- Frames an open-frame touch screen on an operator's console, and hides its raw edges.
- Datum: middle of the screen, on the wall behind it.
- Screen body: 250 x 186, corners 7, from 24 to 50 in front of the wall. Picture: 211 x 158.
- M3 threads in its left and right sides, at ±70 in height, 36 from the wall.
- Room: 150 to the sides, 119 downward, 60 out from the wall. A step 14 high stands on the wall under the lower right corner.
- Fingers must reach the picture's edge; cloths must not catch.
- It comes off without touching the screen's own mount.
- 80 a year.

With the threads in the screen's sides, the bezel has to be a deep frame that slips on from the front. For 80 a year I mill it from 6061 plate in four set-ups on a three-axis machine (back, front, and each side for its screw holes) and powder-coat it; a die-casting tool would not pay.

It is 273 x 207 and reaches from 22 to 55 off the wall. It covers the whole body, and passes 8 over the step. In front a lip 5 thick leaves a window of 217 x 161, so 3 beside the picture and 1.5 above and below it. The window's edge is bevelled by 3.5, so that a finger or cloth runs out over it.

The side walls are 11 thick. That sinks the M3 heads in counterbores and leaves 3.5 under them. The housing of a bought screen can vary by a few tenths, and a close pocket, with 0.03 a side, would not take a wide one. So the pocket is 251 wide, which gives 0.5 a side. With an open gap there, the screws would pull the walls in: shim rings 10 across, 0.1 thick with their glue, are stuck round the screen's threads until they fill it, five at each thread if the screen measures 250. Those two faces must be kept free of the coat, so that the shims are clamped on bare metal. In height the pocket has 0.5 a side too, but no shims, since nothing clamps there.

The part in CadQuery (millimetres):

```python
"""Screen bezel."""

import cadquery as cq

CLEARANCE_D = {2.5: 2.9, 3: 3.4, 4: 4.5, 5: 5.5, 6: 6.6, 8: 9}
HEAD_D = {2.5: 4.5, 3: 5.5, 4: 7, 5: 8.5, 6: 10, 8: 13}

BEZEL_SIZE, BEZEL_Z, BEZEL_WINDOW, DISPLAY_SIZE = (273, 207), (22, 55), (217, 161), (250, 186)
BEZEL_LIP = 5
BEZEL_BEVEL = 3.5
SCREW_D, SCREW_GRIP, SCREW_Z = 3, 4, 36  # the grip is 3.5 of wall and 0.5 of shims
BEZEL_SCREWS = [(-70, 0), (70, 0)]


def slab(size, radius, span):
    """A block with rounded upright edges, centred on the z axis and extruded over span."""
    return (
        cq.Workplane("XY", origin=(0, 0, span[0]))
        .rect(*size)
        .extrude(span[1] - span[0])
        .edges("|Z")
        .fillet(radius)
    )


# The frame, with its window bevelled at the front
bezel = slab(BEZEL_SIZE, 2, BEZEL_Z).cut(slab(BEZEL_WINDOW, 3.5, BEZEL_Z))
window_edges = cq.selectors.BoxSelector(
    (-BEZEL_WINDOW[0] / 2 - 1, -BEZEL_WINDOW[1] / 2 - 1, BEZEL_Z[1] - 1),
    (BEZEL_WINDOW[0] / 2 + 1, BEZEL_WINDOW[1] / 2 + 1, BEZEL_Z[1] + 1),
)
bezel = bezel.faces(">Z").edges(window_edges).chamfer(BEZEL_BEVEL)

# The pocket for the display, behind the lip; shims at the screws fill its play from side to side
pocket_size = (DISPLAY_SIZE[0] + 2 * 0.5, DISPLAY_SIZE[1] + 2 * 0.5)
bezel = bezel.cut(slab(pocket_size, 6.5, (BEZEL_Z[0], BEZEL_Z[1] - BEZEL_LIP)))

# Counterbored screw holes through both sides
sink = BEZEL_SIZE[0] / 2 - (DISPLAY_SIZE[0] / 2 + 4)
for side in ("<X", ">X"):
    bezel = (
        bezel.faces(side)
        .workplane(origin=(0, 0, SCREW_Z))
        .pushPoints(BEZEL_SCREWS)
        .cboreHole(CLEARANCE_D[SCREW_D], HEAD_D[SCREW_D] + 1, sink, depth=sink + SCREW_GRIP)
    )

result = bezel
```
